This cover closes the underside of a small servo and keeps its motor from dropping when a parcel is knocked about. Taking the middle of the servo's base as origin (z up), it meets the housing's rim at z = 2.8, outline 39.55 × 19.5 mm, inside 37.55 × 17.5 mm less screw posts of 2 mm radius at ±17.5, ±7.5; four 2 mm screws with heads 3.4 mm across and 1.2 mm high pass through there and may not stand below the base. Above it lie a circuit board, 30.4 × 16.8 mm, with its underside at z = 3.4 and parts hanging from it, the 17 g motor's rear boss, 5 mm across at x = 9.6 and ending at z = 2.6, and a lead grommet 8 mm wide at the −x end; it works in dusty rooms, and 100,000 are needed yearly.

The motor sets the one real task: its 17 g must stay up in a knock without loading the board. A cup with a 5.2 mm bore surrounds the rear boss, and a cross of 0.8 mm ribs inside it ends at z = 2.6, right under the boss.

The floor is 1.2 mm thick, which leaves 2.2 mm under the board for its parts. A lip 0.6 mm high, with 0.1 mm of play, locates the cover and makes a stepped joint against dust. It is cut 0.1 mm below the board, so it touches only in a knock, and is left out where the grommet sits.

Open corner notches 1.3 mm deep take the screw heads with 0.1 mm to spare and leave 1.5 mm of plastic under each. Glass-filled PBT keeps that seat stiff. The part is moulded, parted at the seam: the outside tapers down from there, and the core forms the lip. The outline is 0.05 mm smaller a side than the housing.

CAD program (build123d, mm):

```python
"""Bottom cover."""

from functools import cache
from math import radians, tan
from build123d import *

LENGTH, WIDTH, CORNER_R = 39.55, 19.5, 1.0
DRAFT = 0.5
FIT = 0.1  # play a side at the lip and in the motor boss's cup
LEAD_IN = 0.3
BLEND = 0.3  # inside corners of the mouldings
Z_LOW_SEAM = 2.8
BASE_CHAMFER, COVER_INSET, NOTCH_R, NOTCH_H = 0.8, 0.05, 1.8, 1.3
WALL, ROOF = 1.0, 1.2
SCREW_X, SCREW_Y, POST_R = 17.5, 7.5, 2.0
SCREW_CLEAR_D = 2.2
LIP_T, LIP_H = 0.8, 0.6
CENTRES = [9.0, 9.0, 9.0, 10.8]  # centre distances of the servo's gears; the last and the first place the motor
X_OUT = -10.2
X_MID = X_OUT + CENTRES[3]
X_MOTOR = X_MID + CENTRES[0]
MOTOR_BOSS_D = 5.0
MOTOR_REAR_BOSS = 1.6
BOARD_SIZE = (30.4, 16.8)
BOARD_T = 0.8
BOARD_GAP = 0.1
Z_BOARD = Z_LOW_SEAM + LIP_H
Z_MOTOR = Z_BOARD + BOARD_T
Z_MOTOR_END, CUP_DEPTH = Z_MOTOR - MOTOR_REAR_BOSS, 0.6
CABLE_NOTCH = (6.4, 3.8)
GROMMET_RIM = 0.8
BASE = (Align.CENTER, Align.CENTER, Align.MIN)
HANG = (Align.CENTER, Align.CENTER, Align.MAX)
CORNERS = [(sx * SCREW_X, sy * SCREW_Y) for sx in (-1, 1) for sy in (-1, 1)]
CASE_ROOM = (LENGTH - 2 * WALL, WIDTH - 2 * WALL, POST_R)


def level(z):
    return Plane.XY.offset(z)


def downward(z):
    return Plane((0, 0, z), x_dir=(1, 0, 0), z_dir=(0, 0, -1))


def room(z, size, inset=0.0):
    """The inside of a case part: a rectangle less the four screw posts."""
    x, y = size[0] / 2 - inset, size[1] / 2 - inset
    post, blend = size[2] + inset, max(2 * BLEND - inset, BLEND)
    px, py = SCREW_X - post, SCREW_Y - post
    corner = [((x, py - blend), (x - blend, py), -blend), ((SCREW_X, py), (px, SCREW_Y), post), ((px, y - blend), (px - blend, y), -blend)]
    arcs = []
    for sx, sy in ((1, 1), (-1, 1), (-1, -1), (1, -1)):
        turn = sx * sy
        arcs += [(*[(sx * u, sy * v) for u, v in (a, b)][::turn], radius) for a, b, radius in corner[::turn]]
    with BuildSketch(level(z)) as sketch:
        with BuildLine():
            for k, (start, end, radius) in enumerate(arcs):
                Line(arcs[k - 1][1], start)
                RadiusArc(start, end, radius)
        make_face()
    return sketch.sketch


def bore(x, y, z, diameter, depth, way, lead_in=LEAD_IN, draft=0.0):
    """Cutter for a hole with a lead-in at its mouth z; way is 1 if it runs up, -1 if down."""
    r = diameter / 2
    with BuildPart() as cutter:
        with BuildSketch(Plane((x, y, z), x_dir=(1, 0, 0), z_dir=(0, -way, 0))):
            Polygon((0, 0), (r + lead_in, 0), (r, lead_in), (r - spread(depth, draft), depth), (0, depth), align=None)
        revolve(axis=Axis((x, y, z), (0, 0, 1)))
    return cutter.part


def edges_at(part, z):
    return [e for e in part.edges() if all(abs(e.position_at(t).Z - z) < 0.001 for t in (0, 0.5, 1))]


def spread(height, draft=DRAFT):
    return height * tan(radians(draft))


@cache
def make_bottom_cover():
    with BuildPart() as cover:
        with BuildSketch(downward(Z_LOW_SEAM)):
            RectangleRounded(LENGTH - 2 * COVER_INSET, WIDTH - 2 * COVER_INSET, CORNER_R)
        extrude(amount=Z_LOW_SEAM, taper=DRAFT)
        chamfer(cover.faces().sort_by(Axis.Z)[0].edges(), BASE_CHAMFER)
        # The lip locates the cover; it is lower under the board, which it only catches in a knock
        extrude(room(Z_LOW_SEAM, CASE_ROOM, FIT), amount=LIP_H, taper=8)
        extrude(room(ROOF, CASE_ROOM, FIT + LIP_T), amount=Z_BOARD - ROOF, mode=Mode.SUBTRACT)
        fillet(edges_at(cover, ROOF), BLEND - 0.05)
        with Locations((0, 0, Z_BOARD)):
            Box(BOARD_SIZE[0] + 2 * WALL, WIDTH, BOARD_GAP, align=HANG, mode=Mode.SUBTRACT)
        with Locations((-LENGTH / 2, 0, Z_LOW_SEAM)):
            Box(6 * WALL, CABLE_NOTCH[0] + 2 * GROMMET_RIM + 0.2, LIP_H, align=BASE, mode=Mode.SUBTRACT)
        # A cup takes the motor's rear boss, and the cross in it holds the motor up against the housing
        cup_d = MOTOR_BOSS_D + 2 * FIT
        with Locations((X_MOTOR, 0, ROOF)):
            Cylinder(cup_d / 2 + LIP_T, Z_MOTOR_END + CUP_DEPTH - ROOF, align=BASE)
        add(bore(X_MOTOR, 0, Z_MOTOR_END + CUP_DEPTH, cup_d, Z_MOTOR_END + CUP_DEPTH - ROOF, -1, 0.2), mode=Mode.SUBTRACT)
        with Locations((X_MOTOR, 0, ROOF)), PolarLocations(0, 2, 0, 180):
            Box(cup_d + LIP_T, LIP_T, Z_MOTOR_END - ROOF, align=BASE)
        # Open corner notches for the screw heads
        with BuildSketch():
            with GridLocations(2 * (SCREW_X + NOTCH_R), 2 * (SCREW_Y + NOTCH_R), 2, 2):
                RectangleRounded(4 * NOTCH_R, 4 * NOTCH_R, NOTCH_R)
        extrude(amount=NOTCH_H, mode=Mode.SUBTRACT)
        with Locations(*CORNERS):
            Cylinder(SCREW_CLEAR_D / 2, Z_LOW_SEAM, align=BASE, mode=Mode.SUBTRACT)
    return cover.part


result = make_bottom_cover()
```
